- The board of a pull-out shelf that carries a rice cooker out in front of a cabinet.
- Datum: x from the middle, y from the board's front edge, z from its mid-thickness.
- Bought runners: one flat member a side, at x = ±167, with 3.5 mm screws at y = 25, 157 and 226, z = 0.
- A front strip, 388 x 40 x 15 mm, stands against the front edge. A stop strip, 18 mm deep, lies across the rear of the upper face.
- The cooker is up to 300 wide and 270 deep and needs a flat, clear face.
- Room when shut: a rail at y = 342; a deck 19.5 mm below z = 0.
- Load: 50 N, or 25 N a side, with the board wholly in front of the side walls; up to 30 N of pull on the front strip.
- Steam and boiled-over water. 3,000 a year.

The cooker's face must stay clean, so all the joints come from below or through the edges. I use 15 mm plywood, 334 mm wide over its edging to fit between the runners. It is 318 mm deep: 300 for the cooker and 18 for the stop strip.

The front strip is pulled on by hand, so it gets two cam locks at x = ±96, bored 12 mm deep from below, and two dowels at ±128. The front edge stays bare for a tight joint; sides and rear are sawn short for 1 mm edging.

Three countersunk holes at y = 309 take the stop strip's screws. The runner screws go into the board's edges, where plywood holds less well than in its face, so their pilots reach 18.5 mm in from the edging's face, for 19 mm screws.

At 50 N the board sags about 0.1 mm between the runners.

CAD program (CadQuery, mm):

```python
"""Tray."""

import cadquery as cq

board_t = 15
band_t = 1
width = 390
inner_x = width / 2 - board_t
dowel_d = 6
dowel_edge = 19
cam_d = 15
cam_depth = 12
cam_reach = 34
bolt_hole = 8
screw_d = 4
screw_clear = 4.5
pan_pilot = 2.5
long_pan_depth = 18.5
runner_t = 13
runner_y = 2
inner_screw_y = (23, 155, 224)
tray_w, tray_d = 2 * (inner_x - runner_t), 318
lip_d = 18
tray_cam_x, tray_dowel_x, lip_screw_x = (-96, 96), (-128, 128), (-128, 0, 128)
HANDS = -1, 1

underside = cq.Workplane("YX", origin=(0, 0, -board_t / 2))
back_edge = cq.Workplane("XZ")

tray = cq.Workplane("XY").box(
    tray_w - 2 * band_t, tray_d - band_t, board_t, centered=(True, False, True)
)

# Cam bores in the underside, each with its bolt hole from the front edge, which lies cam_reach away.
tray = (
    tray.copyWorkplane(underside)
    .pushPoints([(cam_reach, x) for x in tray_cam_x])
    .hole(cam_d, cam_depth)
    .copyWorkplane(back_edge)
    .pushPoints([(x, 0) for x in tray_cam_x])
    .hole(bolt_hole, cam_reach)
)

tray = (
    tray.copyWorkplane(back_edge)
    .pushPoints([(x, 0) for x in tray_dowel_x])
    .hole(dowel_d, dowel_edge)
)

tray = (
    tray.copyWorkplane(underside)
    .pushPoints([(tray_d - lip_d / 2, x) for x in lip_screw_x])
    .cskHole(screw_clear, 2 * screw_d, 90)
)

for h in HANDS:
    side = cq.Plane(origin=(h * tray_w / 2, runner_y, 0), xDir=(0, 1, 0), normal=(h, 0, 0))
    tray = (
        tray.copyWorkplane(cq.Workplane(side))
        .pushPoints([(y, 0) for y in inner_screw_y])
        .hole(pan_pilot, long_pan_depth)
    )

result = tray
```
